- Closes the open rear of a motor's plastic encoder cover against water. It comes off for access to a plug.
- Datum: shaft axis, seen in the plane of the cover's rim.
- Rim outline: 79.4 mm square, with corner channels from about 25.2 mm off both middle planes. Two more notches, from x = -16, y = 32 outward and diagonally opposite, give access to other screws.
- A rubber cord of 1.5 mm in the rim, 50 Shore A, must be pressed down to 1.15 mm all round.
- M2.5 screws: two long ones at (35.6, 21.3) and (-35.6, -21.3); two short ones at (-35.6, 19.3) and (35.6, -19.3).
- Washing water outside; the motor's housing reaches about 95 °C at rated load.
- 60,000 a year.

Four screws have to press a rubber cord evenly along the whole rim, so stiffness between them matters most. I use 1.5 mm DC01 steel; aluminium, with a third of the modulus, would have to be about 2.2 mm thick to match it. A flat blank also costs one press stroke, with holes and outline made together. Black paint protects it from the washing water.

The outline follows the rim, including both screw notches, with its outer corners rounded to at least 1 mm, so that the plate has no sharp points. The four holes are 2.9 mm, plain clearance for M2.5.

Two holes lie 19.3 mm from the middle plane and two 21.3 mm. Half a turn brings the plate back onto its screws, but turned over it misses them by 2 mm, so the painted plate always goes on with the same face outward.

The model, in build123d:

```python
"""Back plate (z = 0 is its outer face; the face at z = 1.5 lies on the cover's rim)."""

import math
from build123d import *

PLATE_T = 1.5
FRAME, CREASE, LOBE_DROP, LOBE_R, CHANNEL, CHANNEL_R = 80, 16, 0.5, 4, 25.5, 8
LOBE = (21.3, 35.6)
PLATE_INSET = 0.3
EAR = (16, 32)
EAR_R = 3.4
PLATE_KEY = 2  # the short screws stand so far in from the lobes, so that the plate can't be screwed on turned over
CLEAR = {2.5: 2.9, 3: 3.4, 4: 4.5}


def turned(point, angle):
    """A point, with whatever follows its x and y, turned about the axis."""
    c, s = round(math.cos(math.radians(angle)), 12), round(math.sin(math.radians(angle)), 12)
    return (point[0] * c - point[1] * s, point[0] * s + point[1] * c, *point[2:])


COVER_SCREWS = [turned((-LOBE[0], LOBE[1]), a) for a in range(0, 360, 90)]
LONG_SCREWS = COVER_SCREWS[1::2]
SHORT_SCREWS = [turned((LOBE[0] - PLATE_KEY, LOBE[1]), a) for a in (90, 270)]


def outline(corners, plane=Plane.XY):
    """A sketch through corners (x, y) or (x, y, radius)."""
    with BuildSketch(plane) as sketch:
        Polygon(*[c[:2] for c in corners], align=None)
        for x, y, radius in (c for c in corners if c[2:] and c[2]):
            fillet(sketch.vertices().sort_by_distance((x, y, 0))[0], radius)
    return sketch.sketch


def frame_corners(inset=0):
    """The square frame with its corner channels and screw lobes."""
    side, wall = FRAME / 2 - inset, CHANNEL - inset
    eighth = [(side, CREASE, 0), (side - LOBE_DROP, wall, max(LOBE_R - inset, 1))]
    quarter = [*eighth, (wall, wall, CHANNEL_R + inset), *((y, x, r) for x, y, r in reversed(eighth))]
    return [turned(c, a) for a in range(0, 360, 90) for c in quarter]


def lobe_patch(corner, radius, angles, mirrored=False, grow=0):
    """A patch over the screw lobe at each angle, with its rounded inner corner at the given place."""
    size = 17 + 2 * grow
    with BuildSketch() as patch:
        for angle in angles:
            with Locations(Rot(0, 0, angle) * Pos((corner[0] - grow + size / 2) * (-1 if mirrored else 1), corner[1] - grow + size / 2)):
                RectangleRounded(size, size, radius + grow)
    return patch.sketch


def ear_patches(grow=0):
    return lobe_patch(EAR, EAR_R, (0, 180), True, grow)


with BuildPart() as plate:
    with BuildSketch():
        add(outline(frame_corners(PLATE_INSET)))
        add(ear_patches(PLATE_INSET), mode=Mode.SUBTRACT)
        offset(amount=-1)
        offset(amount=1)
    extrude(amount=PLATE_T, dir=(0, 0, 1))
    with Locations(LONG_SCREWS + SHORT_SCREWS):
        Hole(CLEAR[2.5] / 2)

result = plate.part
```
